A valve gate hangs from its carriage on slanting links. A spring must hold it clear of the seat in travel, and fold the links again on opening.
- It sits round a 4 mm cross shaft, between two gate lugs 12 mm apart. Distances below are from the shaft's axis.
- It bears on the gate's flat back, 4 mm in front of the axis.
- It also pushes on the carriage's cross bar, whose face is 11.4 mm away in travel and 6.5 mm when shut. This face spans 1.6 to 10.5 mm behind the axis in travel, and 3.6 to 12.5 mm when shut.
- Force on the bar: about 8 N in travel and 11 N shut. The gate weighs about 2 N and may hang any way up.
- 18,000 cycles at 10⁻¹¹ mbar, with bake-outs to 200 °C.
- 400 a year.

The spring works by twisting round a shaft that is already there, so I chose a torsion spring, wound from 1.2 mm 301 stainless wire and stress relieved.

The coil has a mean diameter of 6 mm when free. Its inside is 4.8 mm and leaves 0.4 mm all round the shaft, or 0.3 mm when shut, as the twist winds the coil tighter. About 7.1 turns at 1.4 mm pitch take 11.1 mm of the 12 mm between the lugs, with 0.2 mm between turns so that they do not rub. Fewer turns would make the force climb more steeply as the bar closes in.

One leg, 9 mm long, lies along the gate's back. The other is 13 mm, and its tip meets the bar about 12 mm behind the shaft's axis when shut, just inside the bar's edge.

Shut, the wire carries 11 x 12 = 132 N·mm. On 0.170 mm³, with 1.18 for the coil's curvature, that is about 915 MPa: high, but a load for spring wire. How much force it keeps after repeated baking is still to be tested.

When the valve is shut, the legs stand 106° apart. Wound to that shape, the spring would not push at all. The wire gives about 2.4 N·mm per degree, so 132 N·mm takes 55° of twist. The program therefore draws the spring free, as the winder must make it, with its legs 106 + 55 = 161° apart.

CAD program (CadQuery, mm):

```python
"""Return spring, drawn free, as wound, with its legs 161 degrees apart.

One leg lies on the gate's back, the other presses on the carriage's cross bar.
The origin is on the shaft's axis, midway along the coil, and Z runs along the shaft.
The gate's back is toward +X and the cross bar toward +Y, to within 3 degrees.
"""

import math

import cadquery as cq

SPRING_WIRE = 1.2
SPRING_R = 3
SPRING_PITCH = 1.4
SPRING_TWIST = 55  # degrees, from free to shut
SPRING_WRAP = 2594 - SPRING_TWIST  # 2594 when shut, with the legs 106 degrees apart
SPRING_LEGS = (9, 13)
SPRING_H = SPRING_PITCH * SPRING_WRAP / 360

coil = cq.Wire.makeHelix(
    SPRING_PITCH, SPRING_H, SPRING_R, center=cq.Vector(0, 0, -SPRING_H / 2)
).Edges()[0]
start, end = coil.startPoint(), coil.endPoint()
leg_angle = math.radians(SPRING_WRAP + 90)

first_end = start + cq.Vector(0, -SPRING_LEGS[0], 0)
last_end = end + cq.Vector(math.cos(leg_angle), math.sin(leg_angle), 0) * SPRING_LEGS[1]

wire = cq.Wire.assembleEdges(
    [cq.Edge.makeLine(first_end, start), coil, cq.Edge.makeLine(end, last_end)]
)

result = (
    cq.Workplane("XZ", origin=first_end.toTuple())
    .circle(SPRING_WIRE / 2)
    .sweep(wire, isFrenet=True, transition="transformed")
)
```
